- Cover and handle of a surge protector's plug, pulled by hand at up to 130 N; 30,000 a year.
- Datum: middle of the base's pocket floor; x lengthwise, y across, z up, in mm.
- Carrier below: meets the rim at z 0.9. Its upstand, 41.6 x 33, has barbs 4.3 wide at x 0 and ±12.8 on both long sides, z 5.95 to 7.05, reaching y ±17.2.
- Pocket: 44.6 long, shoulders at z 29.6. Both ends have a guide groove at y 8.9, at least 2.6 wide, to x ±23.2 and down to z 4.4.
- Inside: a circuit board, top at z 34.3, rests on the contact blades at x ±15.75, y -8. Pushing must drive the blades home there. A flag sweeps up to z 49.2.
- Clear pane at x -4: 4.2 x 6.8, with two legs 3 wide, 5.8 over their outer faces, gripping 0.9.
- Limits: 36 wide, z 60; above the shoulders it passes a 46 mm cover window.
- It surrounds a spark gap; -40 to 80 °C.

Pulling and pushing take different paths through the plug. The pull goes through six snap windows to the carrier, 130 / 6 = 22 N each. The push goes through two inner ribs that end 0.3 mm above the board, just where it rests on the blades, so the board is not bent.

PA6-GF30 V0 is tough enough to spring over the barbs and resists flame beside a spark gap. The hood is injection moulded, with slides for grips and windows. Its side walls are 1.15 mm at the rim and thicken upward with the draft.

- **Grip:** the ends carry ribs 0.5 mm high under a 1 mm overhang. One end has six and the other five, as the roof is lower there.
- **Guides:** 2.4 mm ribs at y 8.9 on both ends bar a reversed plug. They are 46.2 mm across, so the board's cover must come off before the plug is changed.
- **Pane:** it sits on 0.5 mm ledges, over a flat 0.9 mm thick for its legs.

The part in CadQuery (millimetres):

```python
"""Hood. The pocket floor, the brief's z 0, lies at z 22.3 here; x and y are the same."""

import cadquery as cq

SIDES = (-1, 1)
DRAFT = 0.5
BLEND = 0.25
MODULE = 17.8
GUIDE_Y, GUIDE_W, GUIDE_X, GUIDE_Z = MODULE / 2, 2.4, 23.1, 27  # off-centre ribs on the plug, grooves in the pocket
BLADE_X = 15.75
BLADE_T = 1.5
PLUG_X, GRIP_X, HOOD_Z = 22.15, 21.1, 23.2
ROOF = [(-25, 69.9), (-11.4, 73.4), (-1.1, 74.5), (1.6, 71.7), (11.8, 70.6), (25, 66.9)]
EAVES_Z = {-1: 69.2, 1: 66.3}
GRIP_RIBS, RIB_Z, RIB_PITCH = {-1: 6, 1: 5}, 54.3, 2.5
PLUG_SNAPS = (-12.8, 0, 12.8)
PLUG_SNAP_W = 5
PLUG_SNAP_Z = (28.1, 30.3)
WINDOW_X, WINDOW, WINDOW_Z, LEDGE_T = -4, (4.4, 7), 73.1, 0.9
HOOD_ROOM = (20.95, 16.65)
STEM_END = BLADE_X - BLADE_T / 2
BOARD_Z = 55
BOARD_T = 1.6
BOARD_TOP = BOARD_Z + BOARD_T
BLADE_TAB_Y = -11.5


def block(x, y, z, taper=DRAFT):
    """A box between limits, drafted from the first limit to the second in z."""
    start, end = z
    root = cq.Plane(origin=(sum(x) / 2, sum(y) / 2, start), xDir=(1, 0, 0), normal=(0, 0, end - start))
    return cq.Workplane(root).rect(abs(x[1] - x[0]), abs(y[1] - y[0])).extrude(abs(end - start), taper=taper)


def box(x, y, z):
    return block(x, y, z, taper=0)


def around(middle, size):
    return middle - size / 2, middle + size / 2


def both(half):
    return -half, half


def mirrored(points):
    return [(-x, z) for x, z in reversed(points)]


def prism_y(points, y):
    """An outline in x and z, between two values of y."""
    return cq.Workplane("XZ", origin=(0, y[0], 0)).polyline(points).close().extrude(y[0] - y[1])


def prism_x(points, x):
    """An outline in y and z, between two values of x."""
    return cq.Workplane("YZ", origin=(x[0], 0, 0)).polyline(points).close().extrude(x[1] - x[0])


def under_roof(drop, half=MODULE):
    """All that lies under the hood's stepped top, lowered by `drop`."""
    points = [(x - 0.4 * drop, z - drop) for x, z in ROOF]
    return (
        cq.Workplane("XZ")
        .moveTo(*points[0])
        .threePointArc(points[1], points[2])
        .lineTo(*points[3])
        .threePointArc(points[4], points[5])
        .lineTo(points[5][0], 0)
        .lineTo(points[0][0], 0)
        .close()
        .extrude(half, both=True)
    )


def hood_room():
    """The inside of the hood, before its ribs."""
    return (
        block(both(HOOD_ROOM[0]), both(HOOD_ROOM[1]), (HOOD_Z, 47))
        .union(block(both(GRIP_X - 1), both(HOOD_ROOM[1]), (HOOD_Z, 80)))
        .intersect(under_roof(1.9))
    )


def end(s):
    fin = [(GRIP_X, 50.1), (23, 50.3), (23, 51.2), (GRIP_X, 52.2)]
    eaves = [(GRIP_X, EAVES_Z[s]), (PLUG_X, EAVES_Z[s]), (PLUG_X, 80)]
    return [(s * x, z) for x, z in [(PLUG_X, HOOD_Z), (PLUG_X, 48.2), (GRIP_X, 48.7), *fin, *eaves]]


hollow = hood_room()
for s in SIDES:  # ribs that push the blades home
    hollow = hollow.cut(
        block((s * (STEM_END - 0.5), s * PLUG_X), around(BLADE_TAB_Y + 3.5, 1.3), (73, BOARD_TOP + 0.3))
    )
# flat for the window's stakes
hollow = hollow.cut(box(around(WINDOW_X, 3.6), around(0, WINDOW[1] + 1.4), (WINDOW_Z, WINDOW_Z - LEDGE_T)))

hood = (
    prism_y(end(1) + end(-1)[::-1], both(MODULE))
    .intersect(under_roof(0))
    .edges("|Y")
    .filter(lambda e: e.Center().z > HOOD_Z + 1 and abs(abs(e.Center().x) - GRIP_X) > 0.1)
    .fillet(0.4)
    .faces("|Y")
    .edges()
    .fillet(BLEND)
    .cut(hollow)
)

groove = under_roof(1.6, 0.5).cut(under_roof(3.4))
for s in SIDES:
    hood = hood.cut(groove.translate((0, s * MODULE, 0)))
    guide = [(0.3, GUIDE_Z), (GUIDE_W / 2, GUIDE_Z + 2.5), (GUIDE_W / 2, 47.5)]
    hood = hood.union(prism_x([(GUIDE_Y + y, z) for y, z in guide + mirrored(guide)], (s * PLUG_X, s * GUIDE_X)))
    for k in range(GRIP_RIBS[s]):
        rib = [(0, -0.55), (0.5, -0.2), (0.5, 0.2), (0, 0.55)]
        hood = hood.union(prism_y([(s * (GRIP_X + x), RIB_Z + k * RIB_PITCH + z) for x, z in rib], both(16.8)))
    for x in PLUG_SNAPS:
        hood = hood.cut(box(around(x, PLUG_SNAP_W), (s * 16, s * MODULE), PLUG_SNAP_Z))

window = cq.Workplane("XY", origin=(WINDOW_X, 0, WINDOW_Z)).rect(*WINDOW).extrude(3).edges("|Z").fillet(0.4)
hood = hood.cut(window)
hood = hood.cut(box(around(WINDOW_X, WINDOW[0]), around(0, WINDOW[1] - 1), (WINDOW_Z, WINDOW_Z - 1.5)))

result = hood
```
